An arm of a drone plugs into its body and is locked by hand, without tools. This part does the locking. Datum: the joint face, z outward along the arm, mm.

The body's socket has a male M55 x 1.5 thread from z 0 to -8. Two sprung balls stand out of its side at z -11 and can reach 28.25 from the axis. The hull's sleeve ends at z -15.

On the arm, a flange 53 across fills z 0 to 3, followed by a collar 50 across. A retaining ring, 53 across, sits on that collar at z 6.3. The part must stay on the arm, pull the flange home over the last 8 mm and push the arm out again when undone.

Thrust bends the joint with 42 N m, and the rotors shake it. Rain and grit get in. 900 a year.

Hands need something to grip and the hull's sleeve is close, so the ring is 60 mm across and 20 mm long, and ends at z -14. A smooth outside would be too little for wet hands: fingers that press with 100 N in all, at a friction of 0.2, give 100 x 0.2 x 30 = 600 N mm, and the two balls, sprung with 10 N each, take about that much to click over. So the ring has a straight knurl of 1 mm pitch from z -12 to 4, with 188 grooves 0.4 mm deep. Their 45° flanks hold (1 + 0.2) / (1 - 0.2) = 1.5 times what presses on them. If they take only a third of the press, the fingers give 100 x (1.5 / 3 + 0.2 x 2 / 3) x 30 = 1,900 N mm, about three times as much as on a smooth ring. The knurl is rolled before the ring is bored, while the wall is thick, on a band turned to 59.7 mm, which rolling raises to 60. It leaves 1.35 mm of wall over the balls' notches. It is turned from 6061-T6 tube in one set-up, threaded and parted off. Hard anodising protects the thread from grit.

A 3 mm lip with a 50.3 mm bore runs on the arm's collar. Tightening, it bears on the back of the flange. Undone, it pushes on the retaining ring, with 0.3 mm of play between, and jacks the arm out. The 8 mm of thread takes about five turns.

If the ring alone held the bending, the flange would tip on its rim. The ring pulls all round, so its lever is at least half of the flange's 53 mm, and its pull at most about 42,000 / 26.5 = 1,600 N, which is little for a thread of this size.

Ahead of the thread, 24 notches 0.5 mm deep are milled in the mouth. The sprung balls click into them every 15° and keep the ring from shaking loose. The mouth flares so that the balls ride in.

The part in CadQuery (millimetres):

```python
"""Lock ring."""

import cadquery as cq

THREAD_D = 55
THREAD_L = 8
RING_D = 60
RING_LIP = 3
RING_LIP_D = 50.3
SOCKET_HEAD = 14
FLANGE_T = 3
RING_CHAMFER, RELIEF_D, RELIEF_W = 0.8, 55.5, 3
DETENTS, DETENT_D, DETENT_DEPTH, DETENT_L = 24, 3, 0.5, 5.5
DETENT_R = RELIEF_D / 2 + DETENT_DEPTH
KNURLS, KNURL_DEPTH, KNURL_FROM, KNURL_TO = 188, 0.4, -12, 4  # 90 degree grooves at a pitch of 1, rolled before boring


def turned(profile):
    """The solid of an outline of (radius, z) about the z axis."""
    return cq.Workplane("XZ").polyline(profile).close().revolve(360, (0, 0), (0, 1))


def ring_inside():
    """From the mouth: the notched counterbore, the thread, its relief and the lip."""
    mouth, major, lip, relief = RELIEF_D / 2, THREAD_D / 2, RING_LIP_D / 2, FLANGE_T - RELIEF_W
    return [(DETENT_R + 0.2, -SOCKET_HEAD), (mouth, 1.5 - SOCKET_HEAD), (mouth, -THREAD_L), (major, -THREAD_L), (major, relief), (mouth, relief),
            (mouth, FLANGE_T), (lip, FLANGE_T), (lip, FLANGE_T + RING_LIP)]


outer, back = RING_D / 2, FLANGE_T + RING_LIP
ring = turned([*ring_inside(), (outer - RING_CHAMFER, back), (outer, back - RING_CHAMFER), (outer, RING_CHAMFER - SOCKET_HEAD),
               (outer - RING_CHAMFER, -SOCKET_HEAD)])

detents = (
    cq.Workplane("XY", origin=(0, 0, -SOCKET_HEAD))
    .polarArray(DETENT_R - DETENT_D / 2, 0, 360, DETENTS)
    .circle(DETENT_D / 2)
    .extrude(DETENT_L)
)

# straight knurl for wet hands
groove = (
    cq.Workplane("XY", origin=(0, 0, KNURL_FROM))
    .polyline([(-KNURL_DEPTH, 0), (0.05, -KNURL_DEPTH - 0.05), (0.05, KNURL_DEPTH + 0.05)])
    .close()
    .extrude(KNURL_TO - KNURL_FROM)
    .val()
)
knurl = (
    cq.Workplane("XY")
    .polarArray(RING_D / 2, 180 / KNURLS, 360, KNURLS)
    .eachpoint(lambda loc: groove.moved(loc))
)

result = ring.cut(detents).cut(knurl)
```
